This cross piece holds an exoskeleton's shin support in front of the leg and must slide off when the wearer gets out. It rides on a straight arm, 8 mm thick and 20 mm high, whose centreline is the datum. The support has a lug 20 mm wide and 18 mm high that tilts on a level 6 mm pin, 70 mm long, square to the arm; the lug's middle is 69.5 mm to the side of the datum. A bought index bolt locks the part to holes in the arm's edge: its M8 × 1 thread is 15 mm long, and its 4 mm pin stands out 4 mm beyond the thread and must enter the edge by 3.5 mm. The shin pushes with 600 N along the arm. It is worn outdoors, and 240 are made a year.

600 N at 69.5 mm puts 42 N m on the arm. The eye is 8.2 × 20.2 mm, 0.2 mm over the arm, in a piece 12 mm thick. Under load it cocks and grips the arm with about 42 / 0.012 = 3.5 kN at its edges; unloaded, it slides. The eye's two thinnest walls, at the free end and opposite the bolt, are 5.9 mm.

The lug sits inside an oval ring, 76 × 48 mm outside and 56 × 28 inside, so the pin is held at both ends. Its 6 mm hole runs in from the far side and stops in the neck, with 3 mm of metal in front of it and behind.

The neck is 22 mm high. About 50 mm from the load it carries 30 N m, which is 57 MPa.

A boss for the index bolt ends 25.5 mm from the arm's centreline. The 15 mm thread then stops 0.5 mm short of the arm, and the pin enters by 3.5 mm.

The part is milled from 7075 plate. The eye's corners must be square, so it is broached.

The part in CadQuery (millimetres):

```python
"""Bracket ring. The oval cross arm. Under the shin's load it cocks and locks on the arm; unloaded, it slides off when the latch is pulled.
x = 0 is the arm's side face away from the lug: the arm's centreline, the datum, lies at x = 4, and the lug's middle at x = 73.5."""

import cadquery as cq

CALF_X = (13, 134)
ARM_T = 8
ARM_TIP = 20
RING_T = 12
RING_X = sum(CALF_X) / 2
RING = (76, 48)
RING_EYE = (56, 28)
SWIVEL_D = 6
LATCH_Y = -25.5


def outline(corners, z0, z1):
    """A prism inside corners (x, y, radius), between two heights."""
    body = (
        cq.Workplane("XY", origin=(0, 0, z0))
        .polyline([(x, y) for x, y, r in corners])
        .close()
        .extrude(z1 - z0)
    )
    for x, y, r in corners:
        if r:
            corner = cq.selectors.NearestToPointSelector((x, y, (z0 + z1) / 2))
            body = body.edges("|Z").edges(corner).fillet(r)
    return body


t = RING_T / 2
face = cq.Workplane("XY", origin=(RING_X, 0, -t))

ring = (
    outline(
        [
            (-6, LATCH_Y, 3),
            (14, LATCH_Y, 3),
            (14, -11, 5),
            (RING_X - 20, -11, 0),
            (RING_X - 20, 11, 0),
            (24, 11, 10),
            (14, 16, 6),
            (-6, 16, 4),
        ],
        -t,
        t,
    )
    .union(face.slot2D(*RING).extrude(RING_T))
    .edges(cq.selectors.BoxSelector((35, -12, -1), (45, 12, 1)))
    .fillet(8)
    .cut(face.slot2D(*RING_EYE).extrude(RING_T))
)

arm = cq.Workplane("XY").box(ARM_T + 0.2, ARM_TIP + 0.2, RING_T).translate((ARM_T / 2, 0, 0))
swivel = cq.Workplane("YZ").workplane(offset=RING_X - 42).circle(SWIVEL_D / 2).extrude(92)
latch = (
    cq.Workplane("XZ", origin=(ARM_T / 2, -ARM_TIP / 2, 0))
    .circle(8 / 2)
    .extrude(-LATCH_Y - ARM_TIP / 2)
)

result = ring.cut(arm).cut(swivel).cut(latch)
```
